When the head of a drilling machine is wound up, something has to end its travel after 255 mm, before the slide leaves its rails. This block does so. It is fixed to the slide's flat back by an M8x30 screw into a thread, the datum. A toothed rack's edge runs 10 mm to one side. A lug on the column has its underside 263 mm above the screw's axis at the lowest position, and reaches from 8 mm off the slide's back outwards. Sideways it runs from 7 mm on the rack's side of that axis to 11 mm on the other, where it joins the column. The block can go in only after the head, through a threaded port of 25 mm. A hard pull on the feed wheel drives it against the lug with about 3.6 kN. Chips and some coolant get there. One per machine, 150 a year.

I make the block from 16 mm square C45 bar, sawn to 14 mm, drilled, tumbled and blackened. No face needs milling.

The size follows from the job. Half of 16 mm is 8, and 263 less 8 gives the 255 mm of travel. It also leaves 2 mm to the rack. The diagonal is 22.6 mm, so the block passes the port.

With 14 mm of height it overlaps the lug by 6 mm. Over about 15 mm of width, 3.6 kN gives 3,600 / 90 = 40 MPa, which an aluminium lug bears too. A plain 8.4 mm hole takes the screw. As the block is square, it can be fitted any way round.

CAD program (CadQuery, mm):

```python
"""Stop block."""

import cadquery as cq

STOP_SIZE = (16, 14)

width, length = STOP_SIZE

result = (
    cq.Workplane("XY")
    .rect(width, width)
    .extrude(length)
    .faces(">Z")
    .workplane()
    .hole(8.4)
)
```
